This lid closes the air duct (4.6 kPa suction) and two greased gear cases of a window robot. Zero: fan axis, top of the chassis's posts. Drive two is drive one turned half round.

- Shaft at (74, 0): bearing 16 x 5, z -4 to 1; gears push it with about 50 N.
- Gear pin, 5 mm, at (97.3, 23.3), top at 0.4.
- Motor, 27.7 mm, along x from 37 to 75 at y 44.9, z -4; its worm follows, with a 7 mm bearing at x 106 to 109.
- Chassis screws (2.9 mm): (108, -27), (117.5, 4.5), (90, 56).
- Duct walls at y ±25, tops at -1, with foam.
- Gear case walls, 1.5 mm, tops at 0, or at -1 with foam where they border the duct: inside radius 28.5 round the shaft and 20.3 round the gear pin, and a pocket for the worm from x 79 to 104.7, out to y 49.7.
- On the gear pin, a pinion up to z -4; the worm wheel round it rises to -1, with a hollow at least 9.6 mm wide.
- On the shaft, a gear up to z -7.4, with a hub 15.2 mm wide up to -4.8.
- Impeller neck, 24.4 mm, enters from above.
- Fan housing, bore 88.4, screws at (±27, ±43); diffuser vanes end at z 3.6, radii 38.7 to 44.
- Circuit board underside at z 6: support at (-72, -14), pressure sensor at (-50.5, -22).

It must lift off for service. 50,000 a year.

One lid for three rooms saves two joints, but it must then fit two bearings and two pins at once. The gear pins locate it: a round seat at one end and, 200 mm away, a slot 0.1 mm longer each way that points at the first and takes up moulding scatter between the pins. The bearing seats are 16.05 mm, a slip fit, so the lid slides off once its screws are out. But the far bearing seat is round, 173 mm from the round pin seat, and the two leave only 0.05 mm of play. Each further 0.05 mm leans that shaft by 0.14° over the 20 mm to its lower bearing, about as far as such bearings may lean. So lid and chassis must agree within 0.1 mm on this distance. ABS shrinks by 0.4 to 0.7%, which leaves up to 0.5 mm in doubt until both are moulded. So the mould's core pins for the far bearing seat and the slot must be set to suit the chassis after the first shots, and both parts gauged in production.

It is injection moulded in ABS, 1.8 mm thick. The motors stand above the parting face, so round humps roof them with 0.1 mm of air. Small pads hold the worms' end bearings down.

The inlet is 25.2 mm, 0.4 mm a side round the impeller's neck. Round it a raised ring, 88.2 mm across, serves as the diffuser's floor and centres the fan housing. Solid, it would make the lid 3.6 mm thick there, twice its wall, which would sink and warp. So a groove from below, 1.8 mm deep, from radius 40.5 to 42.3, leaves walls of 1.8 mm. The groove crosses the duct's walls at four places, where it would let air in past the foam. A web 1.8 mm thick shuts it at each, in line with the duct's wall, and the foam seals on that; a bridge as wide as the foam would be a thick lump again. A post carries the board, and a short chimney leads duct pressure to the sensor. Low ribs stiffen the flat end.

The part in build123d (millimetres):

```python
"""Duct cover. Lid of the duct and of both gear cases; it slides off its bearings and pins once the screws are out.
Heights count from the glass: the top of the chassis's posts, the brief's zero, lies at z = 41."""

import math
from build123d import *

WALL = 1.8
RIB = 1.2
ROOT = 0.7  # radius where a wall, rib or post meets its floor
DRAFT = 0.6
DISC_X = 74
ENDS = (180, 0)  # the drive is drawn at +x, and turned half round for -x
PILOT = 2.3
CLEAR = 3.3
POST_R = 3
PILOT_DEPTH = 9.2
CASE_R, CASE_LIMIT_R, DUCT_R, DUCT_Z, DUCT_WALL = 28.5, 61.5, 25, 41, 1.5  # gear case, its farthest corner, and the duct's half width
COVER_SCREWS = [(108, -27), (117.5, 4.5), (90, 56)]  # at each end
FAN_SCREWS = [(sx * 27, sy * 43) for sx in (1, -1) for sy in (1, -1)]
SPUR_M = 1
PINION_TEETH = 12
GEAR_TEETH = 54
WORM_M, WHEEL_TEETH, WORM_PITCH_D = 0.8, 46, 6
LEAD_ANGLE = math.degrees(math.asin(WORM_M / WORM_PITCH_D))
AXIAL_M = WORM_M / math.cos(math.radians(LEAD_ANGLE))
WHEEL_PITCH_R = AXIAL_M * WHEEL_TEETH / 2
SPUR_CENTRES = SPUR_M * (PINION_TEETH + GEAR_TEETH) / 2
IDLER_ANGLE = 45
IDLER = (DISC_X + SPUR_CENTRES * math.cos(math.radians(IDLER_ANGLE)), SPUR_CENTRES * math.sin(math.radians(IDLER_ANGLE)))
IDLER_ROOM_R, PIN_D, PIN_L, PIN_Z = 20.3, 5, 24, 17.4
PIN_STEPS = (PIN_Z + 0.3, PIN_Z + PIN_L + 0.1)
PIN_SLIP_D = 5.05
PIN_STEP_D = 4.6
PIN_SLOT, PIN_BOSS_R = 0.1, 4.3  # at the +x end the cover's seat is a slot, longer by so much each way; its ends prop the pin against the gears' forces
PINION_Z = (26, 37)
WHEEL_FACE_Z = (34, 40)
IDLER_PLAY = 0.3
MOTOR_X, MOTOR_Y, MOTOR_Z = 75, IDLER[1] + WHEEL_PITCH_R + WORM_PITCH_D / 2, sum(WHEEL_FACE_Z) / 2
MOTOR_D = 27.7
PLATE_T = 1.2
WORM_ROOM = 4.8
THRUST_LIP = 1.3
WORM_TIP = 31
WORM_L = 35.6
TIP_BEARING = (3, 7, 3)
BEARING = (8, 16, 5)
SEAT_SLIP_D = 16.05
UPPER_BEARING_Z = 37
COVER_Z = DUCT_Z + WALL
HUMP_X, HUMP_R = 42, MOTOR_D / 2 + 0.1
BOWL_R = 46
FLANGE_R = 47.3
GASKET_GAP = 1
GASKET_W = 3.1
EYE_R = 11
VANE_R = (38.7, 43.95)
VANE_Z = (44.6, 50.4)
MAIN_Z = 47
MAIN_ON_COVER = [(-72, -14)]
SENSOR, SENSOR_GASKET = (-50.5, -22), (11, 5)
BASE = (Align.CENTER, Align.CENTER, Align.MIN)


def slope(height, draft=DRAFT):
    """How far a drafted wall leans over that height."""
    return height * math.tan(math.radians(draft))


def both_ends(points):
    return [(s * x, s * y) for s in (-1, 1) for x, y in points]


def level(z):
    return Plane.XY.offset(z)


def drafted(part, z0, z1, mode=Mode.ADD, draft=DRAFT):
    """Extrudes the last sketch from height z0 to z1, up or down; it narrows by the draft on its way."""
    faces, part.pending_faces, part.pending_face_planes = part.pending_faces, [], []
    solids = [Solid.extrude_taper(f if f.normal_at().Z > 0 else -f, (0, 0, abs(z1 - z0)), draft) for f in faces]
    add([(s if (s.center().Z > 0) == (z1 > z0) else s.mirror(Plane.XY)).moved(Pos(0, 0, z0)) for s in solids], mode=mode)


def posts(places, r, z0, z1, mode=Mode.ADD, draft=DRAFT):
    """Round posts or holes of radius r at z0, narrowing toward z1."""
    ends = (r, r - slope(abs(z1 - z0), draft))[:: 1 if z1 > z0 else -1]
    with Locations(*[(x, y, min(z0, z1)) for x, y in places]):
        if draft:
            Cone(*ends, abs(z1 - z0), align=BASE, mode=mode)
        else:
            Cylinder(r, abs(z1 - z0), align=BASE, mode=mode)


def holes(places, d, z0, z1, lead_in=0.0):
    """Straight holes from z0 to z1, with a chamfer at their mouth, z0."""
    posts(places, d / 2, z0, z1, Mode.SUBTRACT, 0)
    if lead_in:
        posts(places, d / 2 + lead_in, z0, z0 + math.copysign(lead_in, z1 - z0), Mode.SUBTRACT, 45)


def pilots(places, z):
    """Cored holes for tapping screws 2.9, down from height z."""
    posts(places, PILOT / 2 + 0.05, z, z - PILOT_DEPTH, Mode.SUBTRACT)
    posts(places, PILOT / 2 + 0.45, z, z - 0.4, Mode.SUBTRACT, 45)


def round_roots(part, z, radius=ROOT):
    """Rounds the corners where the last feature meets its floor, at height z."""
    fillet(part.edges(Select.LAST).filter_by(lambda edge: all(abs((edge @ t).Z - z) < 0.01 for t in (0, 0.5, 1))), radius)


def rooted_posts(places, r, z0, z1, mode=Mode.ADD):
    """Posts with a round root, of radius r where they stand on the floor z0."""
    sunk, foot = z0 + math.copysign(0.3, z0 - z1), r + ROOT + 0.1
    post = Solid.revolve(profile([(0, sunk), (foot, sunk), (foot, z0), (r, z0, ROOT), (r - slope(abs(z1 - z0)), z1), (0, z1)]), 360, Axis.Z)
    add([post.moved(Pos(x, y)) for x, y in places], mode=mode)


def profile(points):
    """An upright section through (radius, height) points; a third number rounds that corner."""
    with BuildSketch() as section:
        Polygon(*[p[:2] for p in points], align=None)
        for r, z, radius in (p for p in points if len(p) == 3):
            fillet(section.vertices().sort_by_distance((r, z, 0))[0], radius)
    return Plane.XZ * section.face()


def turned(points, mode=Mode.ADD):
    revolve(profile(points), Axis.Z, mode=mode)


DISC_AXES = both_ends([(DISC_X, 0)])
WORM_END, TIP_END = MOTOR_X + WORM_TIP, MOTOR_X + WORM_L + 0.5
PLATE_FRONT = MOTOR_X + PLATE_T + 0.1
BAY_END, BAY_W, POCKET_END = PLATE_FRONT + 2.7, MOTOR_D + 5.4, WORM_END - THRUST_LIP


def drive_rectangles(spans):
    """At both drives, a rectangle along the motor's axis for each (x from, x to, width)."""
    with BuildSketch() as shapes:
        for x0, x1, width in spans:
            with Locations(*both_ends([((x0 + x1) / 2, MOTOR_Y)])):
                Rectangle(x1 - x0, width)
    return shapes.sketch


def case_shapes(margin):
    """The rooms of output gear, idler and worm in both gear cases, as their inside grown by the margin."""
    with BuildSketch() as rooms:
        with Locations(*DISC_AXES):
            Circle(CASE_R + margin)
    with BuildSketch() as lobes:
        with Locations(*both_ends([IDLER])):
            Circle(IDLER_ROOM_R + margin)
    x0, x1, y0, y1 = BAY_END - margin, POCKET_END + margin, IDLER[1], MOTOR_Y + WORM_ROOM + margin
    with BuildSketch() as pockets:
        with Locations(*both_ends([((x0 + x1) / 2, (y0 + y1) / 2)])):
            RectangleRounded(x1 - x0, y1 - y0, 1.1 + margin)
    return rooms.sketch, lobes.sketch, pockets.sketch


def tip_blocks():
    """The blocks that carry the worms' tip bearings; their far corners follow the shell."""
    with BuildSketch() as blocks:
        add(drive_rectangles([(POCKET_END + 0.3, TIP_END + DUCT_WALL, TIP_BEARING[1] + 4)]))
        SlotCenterToCenter(2 * DISC_X, 2 * CASE_LIMIT_R, mode=Mode.INTERSECT)
    return blocks.sketch


def humps(r, x0, x1, z0, draft=1, corner=0.0):
    """A round roof over each drive, from height z0 up; its ends lean in, and the far one may have a round corner."""
    with BuildPart() as roof:
        with BuildSketch():
            with Locations(((x0 + x1) / 2, MOTOR_Y)):
                Rectangle(x1 - x0, 2 * r + 2)
        drafted(roof, z0, MOTOR_Z + r + 1, draft=draft)
        with Locations(Pos((x0 + x1) / 2, MOTOR_Y, MOTOR_Z) * Rot(0, 90, 0)):
            Cylinder(r, x1 - x0 + 2, mode=Mode.INTERSECT)
        if corner:
            fillet(roof.faces().sort_by(Axis.X)[-1].edges().filter_by(GeomType.LINE, reverse=True), corner)
    return [roof.part.rotate(Axis.Z, end) for end in ENDS]


def cover_rooms():
    """The hollows over the motors and the worms."""
    return humps(HUMP_R, HUMP_X - 1, BAY_END, DUCT_Z, corner=ROOT) + humps(WORM_ROOM, MOTOR_X, POCKET_END, DUCT_Z)


idlers, seat_z, pin_mouth = both_ends([IDLER]), UPPER_BEARING_Z + BEARING[2] + 0.2, PINION_Z[1] + IDLER_PLAY
with BuildPart() as cover:
    with BuildSketch(level(DUCT_Z)):
        add([*case_shapes(DUCT_WALL), tip_blocks(), drive_rectangles([(HUMP_X, BAY_END + 2, BAY_W)])])
        Rectangle(2 * DISC_X, 2 * (DUCT_R + GASKET_W - 0.5))
        Circle(FLANGE_R)
        for x, y in both_ends(COVER_SCREWS):
            inward = (Vector(math.copysign(DISC_X, x), 0) - Vector(x, y)).normalized()
            SlotCenterPoint(Vector(x, y) + 8 * inward, (x, y), 2 * POST_R + 0.8)
        for x, y in FAN_SCREWS:
            SlotCenterPoint((0.9 * x, 0.9 * y), (x, y), 2 * POST_R + 1.6)
    extrude(amount=WALL)
    add(humps(HUMP_R + WALL, HUMP_X, BAY_END + 2, DUCT_Z) + humps(WORM_ROOM + WALL, MOTOR_X, POCKET_END + WALL, DUCT_Z))
    add(cover_rooms(), mode=Mode.SUBTRACT)
    # Pads that hold the worms' tip bearings down
    with Locations(*[(x, y, DUCT_Z) for x, y in both_ends([(WORM_END + TIP_BEARING[2] / 2, MOTOR_Y)])]):
        Box(TIP_BEARING[2] - 0.6, 5, DUCT_Z - MOTOR_Z - TIP_BEARING[1] / 2, align=(Align.CENTER, Align.CENTER, Align.MAX))
    # Seats of the upper bearings, with a tapered way in
    rooted_posts(DISC_AXES, BEARING[1] / 2 + WALL, DUCT_Z, UPPER_BEARING_Z)
    rooted_posts(DISC_AXES, BEARING[1] / 2 + WALL, COVER_Z, seat_z + 2.2)
    holes(DISC_AXES, SEAT_SLIP_D, UPPER_BEARING_Z, seat_z, 0.5)
    fillet(cover.edges().filter_by(GeomType.CIRCLE).filter_by_position(Axis.Z, seat_z - 0.01, seat_z + 0.01), 0.3)
    posts(DISC_AXES, SEAT_SLIP_D / 2 + slope(2.2, 2), UPPER_BEARING_Z, UPPER_BEARING_Z + 2.2, Mode.SUBTRACT, 2)
    posts(DISC_AXES, 6.7, seat_z, seat_z + 0.5, Mode.SUBTRACT, 30)
    # The idlers' pins locate the cover: one in a round seat, the other in a slot that points at it and takes up the scatter in the mouldings' shrinkage
    rooted_posts(idlers, PIN_BOSS_R, DUCT_Z, pin_mouth)
    posts(idlers, PIN_D / 2 + 1.6, COVER_Z, PIN_STEPS[1] + 2)
    for wider, top, draft in ((slope(PIN_STEPS[1] - pin_mouth), PIN_STEPS[1], DRAFT), (0.4, pin_mouth + 0.4, 45)):
        with BuildSketch():
            with Locations(idlers[0]):
                Circle(PIN_SLIP_D / 2 + wider)
            with Locations(idlers[1]):
                SlotCenterToCenter(2 * PIN_SLOT, PIN_SLIP_D + 2 * wider, rotation=math.degrees(math.atan2(IDLER[1], IDLER[0])))
        drafted(cover, pin_mouth, top, Mode.SUBTRACT, draft)
    holes(idlers, PIN_STEP_D, pin_mouth, PIN_STEPS[1] + 0.6)
    # Fan inlet, and the floor of the diffuser, which is also the spigot for the fan housing
    turned([(VANE_R[0], COVER_Z), (BOWL_R - WALL - 0.1, COVER_Z), (BOWL_R - WALL - 0.1, VANE_Z[0] - 0.3), (BOWL_R - WALL - 0.4, VANE_Z[0]), (VANE_R[0], VANE_Z[0])])
    round_roots(cover, COVER_Z, 0.5)
    holes([(0, 0)], 2 * (EYE_R + RIB + 0.4), COVER_Z, DUCT_Z, 0.4)
    # A groove from below cores the diffuser's floor; four webs, in line with the duct's walls, shut it under the foam
    with BuildSketch():
        Circle(BOWL_R - 2 * WALL - 0.1)
        Circle(VANE_R[0] + WALL, mode=Mode.SUBTRACT)
        with GridLocations(0, 2 * DUCT_R + DUCT_WALL, 1, 2):
            Rectangle(2 * BOWL_R, WALL, mode=Mode.SUBTRACT)
    drafted(cover, DUCT_Z, COVER_Z, Mode.SUBTRACT)
    # Grid of ribs at the +x end
    with BuildSketch(level(COVER_Z)):
        with Locations((DISC_X, 0)):
            with GridLocations(28, 0, 2, 1):
                Rectangle(RIB, 46)
            with GridLocations(0, 28, 1, 2):
                Rectangle(46, RIB)
            with PolarLocations(16.2, 4):
                Rectangle(13.6, RIB)
    extrude(amount=1)
    # Boss for the main board, and the pressure sensor's chimney
    rooted_posts(MAIN_ON_COVER, POST_R + 0.1, COVER_Z, MAIN_Z)
    posts(MAIN_ON_COVER, POST_R, DUCT_Z, MAIN_Z - PILOT_DEPTH - 1.4)
    pilots(MAIN_ON_COVER, MAIN_Z)
    rooted_posts([SENSOR], SENSOR_GASKET[0] / 2 - 0.8, COVER_Z, MAIN_Z - GASKET_GAP)
    posts([SENSOR], SENSOR_GASKET[1] / 2 + 0.5, MAIN_Z - GASKET_GAP, COVER_Z, Mode.SUBTRACT)
    holes([SENSOR], 2, COVER_Z, DUCT_Z)
    holes(both_ends(COVER_SCREWS) + FAN_SCREWS, CLEAR, COVER_Z, DUCT_Z)

result = cover.part
```
